Behind a magazine for empty pallets, two horizontal rails tie the rear posts together and hold an upright guide. The posts' facing sides are 1080 mm apart, and each side is 50 mm wide. A clamping block for the guide, 40 mm long and 44 mm across, is welded on top of each rail at mid-length. When a fork truck sets down six pallets weighing 1500 N and pushes them home, the guide can take about half that weight sideways; assume one rail gets all of it. Sixty rails a year, painted with the frame.

The push is 750 N in the middle of a 1080 mm span. With the ends taken as hinged, that is 750 x 1080 / 4 = 202 N m.

Square tube of 50 x 50 x 3 mm in S235 has a section modulus of about 7900 mm³, so the stress is 26 MPa and the deflection about 0.5 mm. The guide needs that stiffness more than the strength, since it sets where the pallets stand.

The 50 mm size matches the posts' sides, so the rail is flush with them front and back and can be welded all round. It is also wide enough for the 44 mm block.

The rail is sawn square to 1080 mm and has no holes. The posts close its ends, so it needs no caps.

CAD program (FreeCAD, mm):

```python
"""Back rail."""

import FreeCAD as App
import Part
from FreeCAD import Vector


class LINE:
    inner = 1720
    outer = 2870


class POST:
    w = 70


class SQUARE:
    w = 50
    h = 50
    wall = 3


class SIDE_BEAM:
    l = LINE.outer - LINE.inner - POST.w


def rounded_bar(w, h, radius, length):
    bar = Part.makeBox(w, h, length, Vector(-w / 2, -h / 2, -length / 2))
    corners = [e for e in bar.Edges if abs(e.CenterOfMass.z) < 0.001]
    return bar.makeFillet(radius, corners)


def box_section(tube, length):
    outside = rounded_bar(tube.w, tube.h, 2 * tube.wall, length)
    inside = rounded_bar(tube.w - 2 * tube.wall, tube.h - 2 * tube.wall, tube.wall, length)
    return outside.cut(inside)


rail = box_section(SQUARE, SIDE_BEAM.l)

result = rail
Part.show(result)
```
